- A fixed pulley on top of a robot's elbow post. The belt rolling round it keeps the hand straight, and the part also clamps the elbow's bearings.
- Datum: top face of the upper bearing's inner ring (20 mm bore), z up.
- The post, 20 mm outside and 11 mm bore, ends at z 2. It has four M2.5 threads and a 2.5 mm pin on a 15.5 mm circle.
- Belt: HTD 3M, 9 mm wide, centred at z 8, on 30 teeth. A tooth, not a groove, must stand in line with the pin.
- The lip of a turning boss, bored 28 mm, reaches in over the bearing's 32 mm outer ring, up to z 1.7.
- A vacuum swivel and leads pass through the middle, in an acetal bush 11.08 mm across that presses through an 11 mm hole in this part into the post's bore. A cable tray with a 21 mm spigot, 3.5 mm long, presses in from above.
- Torque about 1 N m at peak. One per robot, 300 a year.

Clamping bearings and holding a belt could be two parts, but the post's four small screws can do both jobs at once. I turn the pulley from 6061-T6 bar and mill grooves and holes in one set-up, so the teeth are true to the pin.

The foot is a ring of 20.03 to 23.5 mm that presses only on the inner ring. The recess inside it is 2.5 mm deep over a post that stands 2 mm proud. The 0.5 mm left over means the screws load the bearing and not the post.

Above the boss, a 32 mm rim guides the belt's lower edge. The teeth are 10 mm tall for the 9 mm belt. A well 21 mm across takes the tray's spigot and sinks the screw heads below it, leaving about 2 mm of metal under the grooves. The pin fixes the angle, since screw clearance would let the hand's heading shift.

The model, in build123d:

```python
"""Post pulley. Fixed on the elbow's post, whose bearings it clamps; the second belt rolls round it."""

import math
from build123d import *

LINK1_Z = 507
LINK2_Z = 546
POST_SEAT = 4
POST_STEP = 19
POST_H = 45
POST_BORE = 11
POST_TOP_CIRCLE = 15.5
SPACER_H = 10
BEARING_TOP = POST_STEP + 2 * 7 + SPACER_H
ELBOW_SEAT_Z, WRIST_SEAT_Z = LINK1_Z + POST_SEAT, LINK2_Z + POST_SEAT
ARM_BELT_Z = 12
ARM_TEETH = (60, 30)
HALF_TOOTH = 180 / ARM_TEETH[1]  # the arm's belts have an odd number of teeth, so a tooth of each small pulley stands over its dowel, and a groove of each big one
BELTS = {3: (0.381, 1.28, 0.8), 2: (0.254, 0.75, 0.38)}  # HTD 3M and GT2: land under the pitch line, groove depth, back over the pitch line
SMALL_PIN = 2.5
SLIP = 0.02
HIGH = (Align.CENTER, Align.CENTER, Align.MAX)


def polar(r, angle, x=0, y=0):
    return x + r * math.cos(math.radians(angle)), y + r * math.sin(math.radians(angle))


def ring_of(r, count, start=0, x=0, y=0):
    return [polar(r, start + 360 * k / count, x, y) for k in range(count)]


def on_top(points, z):
    return [Location((x, y, z)) for x, y in points]


def drilled(places, d, depth):
    with Locations(*places):
        Cylinder(d / 2, depth, align=HIGH, mode=Mode.SUBTRACT)


def corners(profile):
    """Radius and height of a turned profile's corners; it is given as (diameter, height) or (diameter, height, chamfer)."""
    points, out = [Vector(p[0] / 2, p[1]) for p in profile], []
    for k, (p, given) in enumerate(zip(points, profile)):
        near = points[k - 1], points[(k + 1) % len(points)]
        out += [p + (q - p).normalized() * given[2] for q in near] if len(given) > 2 else [p]
    return [(p.X, p.Y) for p in out]


def half_section(profile):
    return Face(Wire.make_polygon([(r, 0, z) for r, z in corners(profile)]))


def pitch_r(teeth, pitch=3):
    return teeth * pitch / (2 * math.pi)


def tip_d(teeth, pitch=3):
    return 2 * (pitch_r(teeth, pitch) - BELTS[pitch][0])


def grooves(teeth, z, pitch=3, start=0):
    """The round-bottomed grooves of a toothed pulley."""
    with BuildSketch(Plane.XY.offset(z), mode=Mode.PRIVATE) as sketch:
        with PolarLocations(tip_d(teeth, pitch) / 2 - BELTS[pitch][1] + 2, teeth, start):
            SlotOverall(4, pitch * 2 / 3)
    return sketch.sketch


POST_TOP_SCREWS = ring_of(POST_TOP_CIRCLE / 2, 4, 45)
POST_TOP_DOWEL = (POST_TOP_CIRCLE / 2, 0)
SMALL_TIP = tip_d(ARM_TEETH[1])
TOOTH_FACE = 10
TEETH_Z = ARM_BELT_Z - TOOTH_FACE / 2
CAP_RECESS = POST_H - BEARING_TOP + 0.5  # clear of the post, so that the screws clamp the inner rings
POST_TEETH_Z = WRIST_SEAT_Z + TEETH_Z - ELBOW_SEAT_Z - BEARING_TOP
POST_PULLEY_WEB = 6.5
POST_PULLEY_WELL = 21
POST_PULLEY = [(20.03, 0, 0.3), (23.5, 0), (23.5, POST_TEETH_Z - 1), (32, POST_TEETH_Z - 1), (32, POST_TEETH_Z), (SMALL_TIP, POST_TEETH_Z), (SMALL_TIP, POST_TEETH_Z + TOOTH_FACE),
               (POST_PULLEY_WELL, POST_TEETH_Z + TOOTH_FACE, 0.5), (POST_PULLEY_WELL, POST_PULLEY_WEB), (POST_BORE, POST_PULLEY_WEB, 0.3), (POST_BORE, CAP_RECESS), (20.03, CAP_RECESS)]

with BuildPart() as pulley:
    revolve(half_section(POST_PULLEY), Axis.Z)
    extrude(grooves(ARM_TEETH[1], POST_TEETH_Z, start=HALF_TOOTH), TOOTH_FACE, mode=Mode.SUBTRACT)
    drilled(on_top(POST_TOP_SCREWS, POST_PULLEY_WEB), 2.7, POST_PULLEY_WEB - CAP_RECESS)
    drilled(on_top([POST_TOP_DOWEL], POST_PULLEY_WEB), SMALL_PIN + SLIP, POST_PULLEY_WEB - CAP_RECESS)

result = pulley.part
```
